- An earthed aluminium hood covers the live connections behind an induction furnace. This part closes the end where two copper tubes leave it. 60 a year.
- Datum: the outer face of the furnace's insulating rear panel, and the hood's lower inside face.
- The hood is folded from 2 mm sheet. Inside it is 90 mm deep and 452 mm high, with 3 mm radii in its two outer corners.
- The tubes are 22 mm in diameter and bare, and pass straight through. Their centres are 50 mm from the panel, at heights of 322.5 and 392.5 mm. They need at least 8 mm of air all round.
- They carry up to 910 A at 900 V and about 10 kHz, one out and one back. No metal may close round a single tube.
- The hood must come off to the rear with the tubes and their leads in place.
- Outside, 2 mm from the hood, an insulating box shuts in the tubes and covers heights from 275 to 440 mm.

Two round holes would be simplest, but each would put a closed ring of metal round one conductor, and the hood couldn't come off without undoing the leads. So the openings are slots that run out through the edge next to the panel. The hood then slides on and off over the tubes.

Each slot is 42 mm wide with a round end centred on its tube, which leaves 10 mm of air round the bare copper. A 28 mm tongue remains between the slots, and 19 mm of sheet beyond their ends. Both slots lie within the height of the insulating box outside, so only the 2 mm gap beside it is open to the hall.

The plate is 2 mm aluminium 5052, like the hood, so the two weld together and are painted as one. It is 89 mm deep, which keeps it 1 mm off the panel, and 452 mm high. Two corners have 3 mm radii to fit the hood's folds. Laser cutting gives the whole outline in one go.

The part in CadQuery (millimetres):

```python
"""Slotted hood end.

Y = 710 is the outer face of the rear panel, Z = 318 the hood's lower inside face, and X = 0 the plate's inner face.
Y points to the rear and Z up.
"""

import cadquery as cq

BODY_DEEP = 710
TAIL_D = 22
TAIL_Y = 760
HOOD_Z = (318, 770)
HOOD_DEEP = 90
HOOD_T = 2
LEAD_BOARD_Z = (593, 758)
LEAD_PITCH = 70
LEAD_MID = sum(LEAD_BOARD_Z) / 2
LEAD_Z = (LEAD_MID - LEAD_PITCH / 2, LEAD_MID + LEAD_PITCH / 2)


def make_hood_end():
    return (
        cq.Workplane("YZ", origin=(-HOOD_T, BODY_DEEP + 1, HOOD_Z[0]))
        .rect(HOOD_DEEP - 1, HOOD_Z[1] - HOOD_Z[0], centered=False)
        .extrude(HOOD_T)
        .edges("|X and >Y")
        .fillet(3)
    )


r = TAIL_D / 2 + 10
slots = (
    cq.Workplane("YZ", origin=(-HOOD_T, 0, 0))
    .pushPoints([((BODY_DEEP + TAIL_Y) / 2, z) for z in LEAD_Z])
    .slot2D(TAIL_Y - BODY_DEEP + 2 * r, 2 * r)
    .extrude(HOOD_T)
)

result = make_hood_end().cut(slots)
```
